A toothed belt runs on each outer side of a robot's wrist. This cover keeps grease in and carbon dust out. Datum: front pulley's axis on the machined cheek; heights are from the cheek.

- The cheek is a pear: radius 110 at the origin and 82 at x = -248.
- M5 threads: (0, ±104.5), (90.5, ±52.3), (-85, ±95.5), (-170, ±86), (-267.8, ±73.9), (-317.3, ±32.3).
- Front hub: 180 across, 10 high, with screw heads to 18 on a 162 circle.
- Rear bearing flange: 120 across, 8 high, with heads to 14 on a 105 circle.
- Pulleys, 78 across, and shaft ends reach 36.
- The cover comes off for belt service and may be knocked.
- One on each side, 30 a year.

The thread pattern is symmetrical about the x axis, so one casting fits both sides and a single pattern makes all 30. A356 keeps weight low at the end of the arm and takes knocks better than a thin pressing.

The outline follows the cheek. Inside its 11 mm rim a dome rises to 45 mm with walls of about 4.5. The roof's inner face is at 40.5, which leaves 4.5 mm over the shaft ends. The room starts 15.5 mm inside the outline and clears the front hub by about 3.5 mm.

The rim is cast 2 mm too thick on top and milled to 7. That gives the twelve M5 heads a flat seat, and a 16 mm screw still puts 9 mm into the cheek. The joint face is milled as well, so liquid sealant can close it. The dome's sides lean 5° outside and 4° inside, to leave the sand, and its top edge is rounded by 12.

CAD program (build123d, mm):

```python
"""Fork cover."""

import math
from collections import namedtuple
from functools import cache
from build123d import *

CLEAR = {3: 3.4, 4: 4.5, 5: 5.5, 6: 6.6, 8: 9, 10: 11, 12: 13.5, 16: 17.5, 20: 22, 24: 25}
SINK = {3: 6.5, 4: 8, 5: 10, 6: 11, 8: 15, 10: 18, 12: 20, 16: 26, 20: 33, 24: 48}
DRAFT = 1.5
STOCK = 3
Bolts = namedtuple("Bolts", "m length spots grip sunk hexagon washer", defaults=(0, False, False))


def polar(r, angle):
    return r * math.cos(math.radians(angle)), r * math.sin(math.radians(angle))


def grid(us, vs):
    return tuple((u, v) for u in us for v in vs)


def outline(points):
    """A face through corners (u, v) or (u, v, radius)."""
    area = sum(a[0] * b[1] - a[1] * b[0] for a, b in zip(points, [*points[1:], points[0]]))
    with BuildSketch() as sketch:
        Polygon(*[p[:2] for p in (points if area > 0 else points[::-1])], align=None)
        for p in points:
            if len(p) > 2 and p[2]:
                fillet(sketch.vertices().sort_by_distance((p[0], p[1], 0))[0], p[2])
    return sketch.sketch


def pear(a, ra, b, rb):
    """A face round two circles."""
    turn_by, lean = math.degrees(math.atan2(b[1] - a[1], b[0] - a[0])), math.degrees(math.acos((ra - rb) / math.dist(a, b)))
    on = lambda centre, r, angle: Vector(*centre) + Vector(*polar(r, turn_by + angle))
    with BuildSketch() as sketch:
        with BuildLine():
            ThreePointArc(on(a, ra, lean), on(a, ra, 180), on(a, ra, -lean))
            Line(on(a, ra, -lean), on(b, rb, -lean))
            ThreePointArc(on(b, rb, -lean), on(b, rb, 0), on(b, rb, lean))
            Line(on(b, rb, lean), on(a, ra, lean))
        make_face()
    return sketch.sketch


def slab(shape, at, thick, taper=0, mode=Mode.ADD):
    """Extrudes an outline from a plane, along its normal or, if thick is negative, against it."""
    face = at * (outline(shape) if isinstance(shape, list) else shape)
    return extrude(face, amount=abs(thick), dir=at.z_dir * math.copysign(1, thick), taper=taper, mode=mode)


def rods(at, spots, d, z0, z1, mode=Mode.ADD):
    """Cylinders on a plane, from z0 to z1 along its normal."""
    with Locations(*[at.location * Pos(u, v, (z0 + z1) / 2) for u, v in spots]):
        Cylinder(d / 2, abs(z1 - z0), mode=mode)


def bore(at, d, z0, z1, spots=((0, 0),)):
    rods(at, spots, d, z0, z1, Mode.SUBTRACT)


def block(x0, x1, y0, y1, z0, z1, mode=Mode.ADD):
    with Locations(((x0 + x1) / 2, (y0 + y1) / 2, (z0 + z1) / 2)):
        Box(abs(x1 - x0), abs(y1 - y0), abs(z1 - z0), mode=mode)


def cleared(at, bolts, under=0):
    """The clearance holes and counterbores in front of a joint face."""
    bore(at, CLEAR[bolts.m], -under, bolts.grip + 1, bolts.spots)
    if bolts.sunk:
        bore(at, SINK[bolts.m], bolts.grip, bolts.grip + bolts.sunk, bolts.spots)


CROSS_X = -248  # a belt of 720 on fixed centres, picked for its length
CHEEK_R = 110
CHEEK_TAIL = 82
COVER_RIM, COVER_HIGH, COVER_WALL = 11, 45, 4.5
RIM_STOCK = 2  # the rim is cast this much thicker, and milled as a seat for the screws' heads
COVER_SCREWS = Bolts(5, 16, (*[polar(CHEEK_R - 5.5, a) for a in (-90, -30, 30, 90)], *grid((-85,), (-95.5, 95.5)), *grid((-170,), (-86, 86)),
                             *[(CROSS_X + u, v) for u, v in (polar(CHEEK_TAIL - 5.5, a) for a in (105, 155, 205, 255))]), 7)


def fork_outline(less=0):
    return pear((0, 0), CHEEK_R - less, (CROSS_X, 0), CHEEK_TAIL - less)


@cache
def fork_cover_outside():
    with BuildPart() as cover:
        slab(fork_outline(), Plane.XY.offset(-STOCK), COVER_SCREWS.grip + RIM_STOCK + STOCK, taper=DRAFT)
        slab(fork_outline(COVER_RIM), Plane.XY, COVER_HIGH, taper=5)
        fillet(cover.faces().sort_by(Axis.Z)[-1].edges(), 12)
    return cover.part


@cache
def fork_cover_inside():
    with BuildPart() as room:
        slab(fork_outline(COVER_RIM + COVER_WALL), Plane.XY.offset(-STOCK), COVER_HIGH - COVER_WALL + STOCK, taper=4)
        fillet(room.faces().sort_by(Axis.Z)[-1].edges(), 7)
    return room.part


@cache
def make_fork_cover():
    with BuildPart() as cover:
        add(fork_cover_outside())
        add(fork_cover_inside(), mode=Mode.SUBTRACT)
        block(-400, 150, -150, 150, -10, 0, Mode.SUBTRACT)
        slab(fork_outline(-1) - fork_outline(COVER_RIM), Plane.XY.offset(COVER_SCREWS.grip), RIM_STOCK + 1, mode=Mode.SUBTRACT)
        cleared(Plane.XY, COVER_SCREWS)
    return cover.part


result = make_fork_cover()
```
